- Root rib of a drone's plug-in wing. It ties the main spar to the sleeve of the wing joiner, and carries a locating pin and an electrical plug.
- Datum: leading edge of the root section, on the chord plane; y aft, z up. Chord 649 mm, thickness 71 mm.
- Skins: 0.45 mm, bonded with 0.14 mm of glue.
- Spar: 30 mm tube at y = 244, z = 3.5, swept 17 degrees.
- Sleeve: 38 mm tube at y = 424, z = −10, square to the rib.
- Pin: M6 stud at y = 94, z = −4; its place is adjusted at assembly.
- Plug: rear shell 27.5 × 10.7 mm at y = 174, z = 8, with M3 screws 33.3 mm apart along y.
- A second rib ties the same tubes 257.5 mm outboard.
- Landing: 125 N along the chord, 1,112 mm outboard of this rib.
- 40 a year, for both wings.

The landing load levers about the second rib, so this one passes 125 × (1,112 − 257.5) / 257.5 = 415 N between spar and sleeve. Laser-cut birch plywood, 5 mm thick, takes it: 415 / (5 × 30) = 2.8 MPa on the spar's hole.

The outline lies 0.59 mm inside the wing's surface, for skin and glue. It stops at 90% of the chord, where the section becomes thin.

The laser cuts square to the sheet, so the swept spar needs a slot 33.1 mm long and 30.2 mm high. The sleeve's hole is round, 38.2 mm. The pin's hole is 6.6 mm, which lets the M6 stud be set to its mate before it is bonded. The plug's cut-out is 28.8 × 11.4 mm and runs out into its screw holes.

Round holes lighten the nose and tail, each sized to the depth there or to the room that pin and plug leave. The wood between spar and sleeve stays whole, because the landing load crosses it. The rib is flat and symmetrical through its thickness, so one shape serves both wings.

The part in CadQuery (millimetres):

```python
"""Wing rib A, which k picks from the inner wing's six ribs.

y = 0 lies 324 mm aft of the root section's leading edge, and x = 0 halfway through the rib.
"""

import math
import cadquery as cq

SKIN = 0.45
THIN_PLY, PLY, STRONG_PLY = 2, 3, 5
GLUE = 0.14  # bond line under a skin
SEAM = 0.12  # half of the bond line between two skins
SEAT_PLAY = 0.2  # play of a bonded tube or tab, on the diameter
M3_CLEAR = 3.4
ROOT_X = 170
KINK_X = 550
CRANK_X = 1350
TRAILING_EDGE = 2.6
CAMBER, REFLEX_RUN = (0.015, 0.05), (0.3, 0.7)  # the hump, and the rise of the flat tail that trims the wing at any payload; the shares of chord that lead into it
INNER = (CAMBER, ((ROOT_X, -324, 325, 71), (KINK_X, -165, 330, 57), (CRANK_X, 170, 518, 42)))
SPAR_D = 30
SPAR_Y = 280
SPAR_Z = 3.5
SPAR_SWEEP = 17
JOINER_Y = 100
JOINER_Z = -10
SLEEVE_D = 38
RIB_X = {"A": ROOT_X + STRONG_PLY / 2, "C": 430, "D": 545, "F": 912, "G": 968, "I": 1246}
RIB_T = {"A": STRONG_PLY, "C": STRONG_PLY, "D": THIN_PLY, "F": PLY, "G": PLY, "I": THIN_PLY}
PLUG_Y = -150
PIN_Y = -230
ROOT_Z = 8
PIN_Z = -4
PLUG_SCREWS = 33.3
PLUG_CUT = (28.8, 11.4)


def cos(angle):
    return math.cos(math.radians(angle))


def tan(angle):
    return math.tan(math.radians(angle))


def station(panel, x):
    """Leading edge, trailing edge and thickness of a panel at x."""
    rows = panel[1]
    a, b = next(((a, b) for a, b in zip(rows, rows[1:]) if x <= b[0]), rows[-2:])
    return [p + (q - p) * (x - a[0]) / (b[0] - a[0]) for p, q in zip(a[1:], b[1:])]


def foil_point(panel, x, v, side, inset=0.0):
    """A point v squared of the chord behind the leading edge, inset below the surface: NACA four-digit thickness on a reflexed camber line."""
    lead, trail, thick = station(panel, x)
    chord, (hump, rise), (start, flat) = trail - lead, panel[0], REFLEX_RUN

    def surface(v):
        u = v * v
        half = 5 * thick * (0.2969 * v - 0.126 * u - 0.3516 * u**2 + 0.2843 * u**3 - 0.1036 * u**4) + (TRAILING_EDGE / 2 - SEAM) * u
        blend = min(max((u - start) / (flat - start), 0), 1)
        camber = chord * (hump * 9.48 * u / flat * max(1 - u / flat, 0) ** 3 - rise * (1 - u) * blend**2 * (3 - 2 * blend))
        return cq.Vector(lead + (chord - 0.6 - 0.7 * inset) * u, camber + side * (half + SEAM))

    way = (surface(v + 1e-4) - surface(v - 1e-4)).normalized()
    return surface(v) + cq.Vector(way.y, -way.x) * (side * inset)


def foil_at(panel, x, y):
    lead, trail, _ = station(panel, x)
    return math.sqrt((y - lead) / (trail - lead))


def skin_z(panel, x, y, side):
    return foil_point(panel, x, foil_at(panel, x, y), side).y


def foil_edge(sketch, panel, x, side, inset=0.0, start=0.0, end=1.0, steps=28):
    point = lambda k: foil_point(panel, x, start + (end - start) * k / steps, side, inset)
    ways = [(point(k + 0.01) - point(k - 0.01)) * 50 for k in (0, steps)]
    return sketch.spline([point(k) for k in range(steps + 1)], tangents=ways, parameters=list(range(steps + 1)), scale=False)


def spar_y(x):
    return SPAR_Y + (x - CRANK_X) * tan(SPAR_SWEEP)


def rib_outline(panel, x):
    """A rib's face, with the sketch's x aft and y up."""
    inset, start, end = SKIN + GLUE, 0.08, 0.95
    corner = foil_point(panel, x, end, -1, inset)
    top = foil_edge(cq.Workplane("YZ"), panel, x, 1, inset, start, end)
    return foil_edge(top.lineTo(corner.x, corner.y), panel, x, -1, inset, end, start).close()


def lighten(panel, x, spans):
    """Rows of round holes, each as large as the depth of the rib and the rest of the span allow."""
    holes = []
    for y, stop in spans:
        while True:
            top, bottom = (min(side * skin_z(panel, x, min(y + k, stop), side) for k in (6, 30)) for side in (1, -1))
            d = min(int(top + bottom - 13), int(stop - y))
            if d < 10:
                break
            holes.append((y + d / 2, round((top - bottom) / 2), d))
            y += d + 7
    return holes


def spar_hole(sketch, y, d, sweep, thick):
    """The square-cut hole that a swept tube passes."""
    return sketch.moveTo(y, SPAR_Z).slot2D((d + SEAT_PLAY) / cos(sweep) + thick * abs(tan(sweep)), d + SEAT_PLAY)


def plug_cutout(y, z, thick):
    """Takes a D-sub's rear shell, and runs out into the holes of its screws."""
    return (
        cq.Workplane("YZ", origin=(0, y, z))
        .box(*PLUG_CUT, 2 * thick)
        .edges("|X")
        .fillet(1)
        .moveTo(0, 0)
        .slot2D(PLUG_SCREWS + M3_CLEAR, M3_CLEAR)
        .extrude(thick, both=True)
    )


k = "A"

x, thick = RIB_X[k], RIB_T[k]
lead, trail, _ = station(INNER, x)
tail = trail - 70

rib = spar_hole(rib_outline(INNER, x + thick / 2), spar_y(x), SPAR_D, SPAR_SWEEP, thick)
rib = rib.moveTo(PIN_Y, PIN_Z).circle(3.3)  # the pin is set to its bush, and bonded, before the skins are closed
rib = rib.moveTo(JOINER_Y, JOINER_Z).circle((SLEEVE_D + SEAT_PLAY) / 2)
for y, z, d in lighten(INNER, x, [(lead + 22, PIN_Y - 18), (PIN_Y + 18, PLUG_Y - 30), (JOINER_Y + 34, tail)]):
    rib = rib.moveTo(y, z).circle(d / 2)
rib = rib.extrude(thick / 2, both=True)

result = rib.cut(plug_cutout(PLUG_Y, ROOT_Z, thick))
```
